Thin cover film, 5.4 mm wide, comes off its reel in jerks. A sprung lever evens out the pull, and your part is the roller at the lever's end over which the film runs. It turns on a shoulder screw that stands square out of the lever's face: shoulder 5.96 mm across and 40 mm long, with a head 10 mm across. The film's middle runs 28.4 mm from the lever's face. Nothing on this roller has to guide the film sideways; that happens further on. The film presses on it with less than 2 N and moves at up to 80 mm/s, stopping and starting with every step. The roller must follow without dragging. Clean, dry room; one per machine, 60 machines a year.

The film pulls gently and stops often, so the roller should be light and turn freely. I turn it from 6061 bar. At 16 across and 39.8 long it weighs about 19 g; in steel it would be 54 g, all of it at the end of a sprung lever.

No ball bearings are needed. 80 mm/s on 16 across is only 1.6 turns a second, under less than 2 N. The bore is reamed to 6.00 and runs straight on the screw's shoulder with 0.04 of play.

The length is the shoulder's 40 less 0.2, so the screw can be tightened fully while the roller stays free. The surface is a plain cylinder. Guiding is done elsewhere, and a flange here would only fight it. With the film's middle at 28.4, there is room on both sides. Both ends have their edges broken by 0.5, so that they can't nick the film during threading.

The model, in CadQuery:

```python
"""Tension roller."""

import cadquery as cq

PIN_D = 6  # ISO 7379 shoulder screw; what runs on it is 0.2 shorter
PLAY = 0.1


def roller(d, length, edge=0.5, end_play=2 * PLAY):
    """The roller ends short of its shoulder screw's length by the end play."""
    return (
        cq.Workplane("XY")
        .circle(d / 2)
        .circle(PIN_D / 2)
        .extrude(length - end_play)
        .faces("<Z or >Z")
        .edges()
        .chamfer(edge)
    )


result = roller(16, 40)
```
